- Three places in each robot need a hub kept on its shaft by a screw in the shaft's end. One piece should serve all three: 1,200 a year.
- Datum: the hub's end face, which stands 0.3 mm beyond the shaft's end.
- Two places: shaft 14, hub 26 outside, M5 thread in the shaft, screw head 8.5 across. The hub belongs to a strain wave gear and pushes along the shaft with about 160 N at peak torque.
- One place: shaft 10 in a steel pulley whose bore is chamfered to 11, M4 thread, screw head 7 across.
- Room beyond the hub's face, screw head included: 12 mm at the pulley, more at the gears.
- Turns with the shaft, in grease or in the dry arm.

The washer must bear on the hub and never on the shaft. The 0.3 mm step sees to that if the washer is flat, so it is a plain disc without a spigot.

The largest shaft is 14 mm. An outside diameter of 18 lays a ring 2 mm wide on the gear's hub, and on the pulley it reaches well past the 11 mm chamfer. The hole is 5.5, for M5. An M4 head of 7 mm still covers it by 0.75 mm all round if the fitter centres the washer. That is narrow, but lets one washer serve all three places.

At 2.5 mm thick it uses little of the room: with the M4 head of 4 mm it stands 6.5 mm out of the 12. I turn it from C45 bar, since the narrow ring under the M4 head would dent a soft metal, and blacken it. The outer edge away from the hub has a 0.5 mm chamfer.

The model, in OpenSCAD:

```openscad
// End washer.

$fn = 96;

LEAD_IN = 0.5;                 // chamfer on the outer edge away from the hub
CLEAR = 5.5;                   // clearance hole for M5
END_WASHER_D = 18;
END_WASHER_T = 2.5;

module end_washer() {
    rotate_extrude()
        polygon([
            [CLEAR / 2, 0],
            [END_WASHER_D / 2, 0],
            [END_WASHER_D / 2, END_WASHER_T - LEAD_IN],
            [END_WASHER_D / 2 - LEAD_IN, END_WASHER_T],
            [CLEAR / 2, END_WASHER_T]
        ]);
}

end_washer();
```
